Each control surface on our aircraft is moved by a servo through a short link, and the link is yours.

At one end is the servo's plastic arm, 1.2 mm thick with a 1.4 mm hole. At the other is a bought clevis with an M1.2 thread, 8 mm long, that begins 15 mm short of its pin. Hole and pin are 35 mm apart, and the arm's middle plane lies 2.7 mm to one side of the clevis's. We trim each surface by turning the clevis, and want 2 mm each way. Nothing may drop off the arm in flight, and there's no room for a nut.

In flight it pushes and pulls about 3 N. A stalled servo can give 18 N: 0.2 N m on an 11 mm arm. It lives outdoors, and we use three per aircraft, 900 a year.

Wire of 1.2 mm suits both the hole and the thread. I choose stainless 304, since it stands in the rain.

A Z bend holds it in the arm without a fastener: the wire turns through the hole, runs 5.4 mm across, and turns again into a 4.5 mm tail. With bends of 1.8 mm radius, 1.8 mm stays straight inside the 1.2 mm arm. The long leg measures 26 mm, so it enters the clevis by 6 of its 8 mm and can go 2 mm either way. The last 10 mm are threaded.

Buckling isn't the limit: over 35 mm the plain wire holds about 158 N. The sideways offset is. At 3 N it bends the wire with 8 N mm, or 48 MPa. At an 18 N stall it's 286 MPa, and more at the thread's root. I ask for hard-drawn wire and accept that a jammed surface may bend the rod, which is cheap to replace.

The model, in CadQuery:

```python
"""Pushrod."""

import cadquery as cq

ROD_REACH, ROD_D, ROD_BEND, ROD_JOG, ROD_TAIL = 35, 1.2, 1.8, 5.4, 4.5
ROD_TRIM = 2
CLEVIS_LENGTH = 15
CLEVIS_GRIP = 8
ROD_LEG = ROD_REACH - CLEVIS_LENGTH + CLEVIS_GRIP - ROD_TRIM

path = (
    cq.Workplane("XZ")
    .moveTo(ROD_LEG, 0)
    .lineTo(ROD_BEND, 0)
    .tangentArcPoint((0, ROD_BEND), relative=False)
    .lineTo(0, ROD_JOG - ROD_BEND)
    .tangentArcPoint((-ROD_BEND, ROD_JOG), relative=False)
    .lineTo(-ROD_TAIL, ROD_JOG)
)

rod = cq.Workplane("YZ", origin=(ROD_LEG, 0, 0)).circle(ROD_D / 2).sweep(path)

result = rod
```
